Each digit of a hand prosthesis turns on two short pivots on either side of the knuckle. The digit's steel frame has a slim leg on each side, 1.5 mm wide across the digit, too slim to hold them. This part adds the place for both.

- Datum: the knuckle pivot, x toward the fingertip, z toward the palm. The second pivot is at (-0.5, 7.5) mm.
- The leg's rear face is at x = 2.5 and is straight from z = -7 to at least 12.
- Moving eyes run 0.2 mm inside the leg's inner face, and other digits pass close outside. The part must stay within the leg's width.
- The pivots need 2.4 mm holes, and a 4 mm collar bears round each on the outside.
- The holes on both sides of a digit must line up.
- Load: up to 60 N at each hole.
- 500 a year, exposed to sweat.

A flat piece of 1.5 mm 420 stainless, as thick as the leg is wide, sits flush with it on both faces. It is the frame's own steel, so it welds to it and hardens with it. The outline is cut by laser.

It measures 6.2 by 13.9 mm. The edge lies at least 3.2 mm from the hole centres at the rear and at both ends, which leaves 2 mm of steel or more there beside a 2.4 mm hole and carries the whole 4 mm collar. The front edge is straight and square, so the full 13.9 mm can be welded to the leg. The two rear corners are rounded to 1.5 mm.

The holes are drilled after welding, through both sides of the digit at once, because weld shrinkage would throw finished holes out of line. At 60 N a hole bears 60 / (2.4 × 1.5) = 17 MPa, so strength does not set the size; the collar does.

The model, in CadQuery:

```python
"""Frame lug. Carries the two knuckle pivots; it is laser-welded flush behind a leg, which is too narrow to fold it from. Drawn lying flat on the knuckle pivot: x runs toward the fingertip, y toward the palm (z on the digit), and z across the digit"""

import cadquery as cq

SHEET = 2.0
FRAME_FRONT = 4.5
STRIP = 1.5  # width of the legs, and thickness of the lugs
LUG_EDGE = 3.2
LUG_ROUND = 1.5
LINK_PIVOT = (-0.5, 7.5)
LUG_HOLE = 2.4

rear, front, top = LINK_PIVOT[0] - LUG_EDGE, FRAME_FRONT - SHEET, LINK_PIVOT[1] + LUG_EDGE

lug = (
    cq.Workplane("XY")
    .moveTo(rear, -LUG_EDGE)
    .rect(front - rear, top + LUG_EDGE, centered=False)
    .extrude(STRIP)
    .edges("|Z and <X")
    .fillet(LUG_ROUND)
)
holes = cq.Workplane("XY").pushPoints([(0, 0), LINK_PIVOT]).circle(LUG_HOLE / 2).extrude(STRIP)

result = lug.cut(holes)
```
